Three slides of one machine each find their zero with a slotted light barrier, and one flag should suit all. Datum: the flag's seat on the slide, midway between two M3 threads 8 mm apart.

- The barrier's slot is 5 mm wide, 7 mm long and 7.5 mm deep. Its middle plane lies 7 mm beside the threads and parallel to their line.
- Two slides: the slot opens towards the seat, with its mouth 4 mm and its floor 11.5 mm away. At home its centre is 21.5 mm along from the datum.
- Third slide: the flag enters end on. The slot's mouth is 18 mm along and its floor 25.5 mm, and it spans 3 to 10 mm from the seat. The slide may overrun by 1.5 mm.
- Screw heads must clear the barrier.
- 90 a year.

One shape works for both approaches if a thin blade lies in the slot's middle plane and has a nose that points along it. An angle of 1 mm DC01 steel does this with a single bend. It is opaque, and leaves 2 mm on each side in the 5 mm slot, far more than folding can stray.

The blade hangs 10 mm from the seat. On the first two slides it dips 6 mm into the slot and stays 1.5 mm off the floor. The nose reaches 23 mm from the datum, 1.5 mm past the slot's centre at home. On the third slide it enters 5 mm, and keeps 1 mm from the floor after the overrun.

The nose is 15 mm long, so foot and screw heads stay 10 mm short of the barrier on the first two slides. The finish is zinc, which adds almost nothing to the thickness.

The model, in FreeCAD:

```python
"""Home flag. Origin: its seat, over the blade, between its screws; the nose points along -x."""

import math

import FreeCAD as App
import Part
from FreeCAD import Vector


def spaced(count, pitch, middle=0):
    return [middle + (k - (count - 1) / 2) * pitch for k in range(count)]


CLEARANCE = {2: 2.4, 2.5: 2.9, 3: 3.4, 4: 4.5, 5: 5.5, 6: 6.6}
FLAG_T, FLAG_FOOT, FLAG_NOSE, FLAG_H, FLAG_W, FLAG_PITCH, FLAG_HOLE_Y = 1, 16, 15, 10, 11, 8, 7


def block(xs, ys, zs):
    return Part.makeBox(xs[1] - xs[0], ys[1] - ys[0], zs[1] - zs[0], Vector(xs[0], ys[0], zs[0]))


def span(size, middle=0):
    return (middle - size / 2, middle + size / 2)


def folded(thickness, radius):
    """The section of the bent sheet, at the given inside radius, on the foot's -x end."""
    x = -FLAG_FOOT / 2
    back, front = span(thickness)
    y, z = front + radius, -thickness - radius  # the middle of the bend

    def bend(r):
        d = r * math.sqrt(0.5)
        return Part.Arc(Vector(x, y, z + r), Vector(x, y - d, z + d), Vector(x, y - r, z)).toShape()

    def line(a, b):
        return Part.LineSegment(Vector(x, *a), Vector(x, *b)).toShape()

    return Part.Face(Part.Wire([
        line((FLAG_W, 0), (y, 0)),
        bend(radius + thickness),
        line((back, z), (back, -FLAG_H)),
        line((back, -FLAG_H), (front, -FLAG_H)),
        line((front, -FLAG_H), (front, z)),
        bend(radius),
        line((y, -thickness), (FLAG_W, -thickness)),
        line((FLAG_W, -thickness), (FLAG_W, 0)),
    ]))


def holes(points, d, depth):
    """Plain holes that go down from the given points."""
    return [Part.makeCylinder(d / 2, depth, Vector(*p), Vector(0, 0, -1)) for p in points]


flag = folded(FLAG_T, FLAG_T).extrude(Vector(FLAG_FOOT, 0, 0))
flag = flag.fuse(block((-FLAG_FOOT / 2 - FLAG_NOSE, -FLAG_FOOT / 2), span(FLAG_T), (-FLAG_H, -3.5))).removeSplitter()
flag = flag.cut(holes([(x, FLAG_HOLE_Y, 0) for x in spaced(2, FLAG_PITCH)], CLEARANCE[3], FLAG_T))

result = flag
Part.show(result)
```
